- Eight a year, for the corners of a square landing frame under a balloon module.
- Each joins a diagonal 8 mm tube to the ends of two 5 mm edge rods, all glass fibre.
- Datum: the point where the rods' axes meet. The tube's axis passes 4.5 mm below it. The rods run inward, each 45° from the tube, and start 8 mm from the datum.
- A foam ball sits on the tube from 7.6 mm outboard.
- Foam boxes lie on top of the rods, so nothing may stand higher than 2.5 mm above their axes.
- The tubes are already fixed in the middle when the rods are fitted. Every rod runs from a corner like this to one turned upside down.
- Landing: 2.4 kg at 4 m/s, or 19 J, may arrive on one ball, 28 mm outboard.
- Outdoors, -75 to +40 °C.

Closed sockets would mean pushing four corners and four rods together at once with wet glue. Instead each rod lies in a U-shaped saddle, open away from the tube. It can be brought in aslant and swung into both ends.

The saddles are 16 mm long, with 1.6 mm walls on either side of a 5.2 mm slot, so the glue works in shear. Their walls stop 2.4 mm above the rod's axis, 0.1 below the boxes.

The sleeve is 17 mm long and 11 across, bored 8.2 for glue. It ends 7 mm outboard, short of the ball, and its outer end stays bare for a thread binding against splitting.

It is printed solid in ASA, lying on the sleeve, so the layers run through sleeve and saddles. Strength on a one-ball landing is to be tested.

The part in CadQuery (millimetres):

```python
"""Corner fitting. A sleeve on the cross tube, with two saddles that are open away from it; each edge rod is bonded between a saddle's two walls."""

import cadquery as cq

GLUE_PLAY, LEAD_IN = 0.2, 0.4  # on the diameter of a bonded socket, and at its mouth
TUBE_D = 8
TUBE_OFFSET = 4.5
ROD_D = 5
ROD_LEN = 340
SQUARE = 356
SLEEVE_D, SLEEVE_SPAN, SADDLE_LEN = 11, (-10, 7), 16
SADDLE_W, SADDLE_SPAN, SADDLE_R, SADDLE_ROOT = 8.4, (-5, 2.4), 3, 2  # the walls end just short of the rod's top, where the foam boxes lie


def bore(start, d, length):
    """A hole along x from its mouth, with a lead-in there and at its far end."""
    r = d / 2
    return (
        cq.Workplane("XZ", origin=start)
        .polyline([(0, 0), (0, r + LEAD_IN), (LEAD_IN, r), (length - LEAD_IN, r), (length, r + LEAD_IN), (length, 0)])
        .close()
        .revolve(360, (0, 0), (1, 0))
    )


start, seat = (SQUARE - ROD_LEN) / 2, (ROD_D + GLUE_PLAY) / 2
sleeve_len = SLEEVE_SPAN[1] - SLEEVE_SPAN[0]

saddle = (
    cq.Workplane("YZ", origin=(SADDLE_ROOT, 0, sum(SADDLE_SPAN) / 2))
    .rect(SADDLE_W, SADDLE_SPAN[1] - SADDLE_SPAN[0])
    .extrude(start + SADDLE_LEN - SADDLE_ROOT)
    .edges("|X and <Z")
    .fillet(SADDLE_R)
)
trough = (
    cq.Workplane("YZ", origin=(start - 0.3, 0, 0))
    .moveTo(-seat, seat)
    .lineTo(-seat, 0)
    .threePointArc((0, -seat), (seat, 0))
    .lineTo(seat, seat)
    .close()
    .extrude(SADDLE_LEN + 1)
)

part = cq.Workplane("YZ", origin=(SLEEVE_SPAN[0], 0, -TUBE_OFFSET)).circle(SLEEVE_D / 2).extrude(sleeve_len)
for side in (1, -1):
    part = part.union(saddle.rotate((0, 0, 0), (0, 0, 1), side * 135))
    part = part.cut(trough.rotate((0, 0, 0), (0, 0, 1), side * 135))

tube = cq.Workplane("YZ", origin=(-20, 0, -TUBE_OFFSET)).circle((TUBE_D + GLUE_PLAY) / 2).extrude(20)
part = part.cut(tube).cut(bore((SLEEVE_SPAN[0], 0, -TUBE_OFFSET), TUBE_D + GLUE_PLAY, sleeve_len))

result = part
```
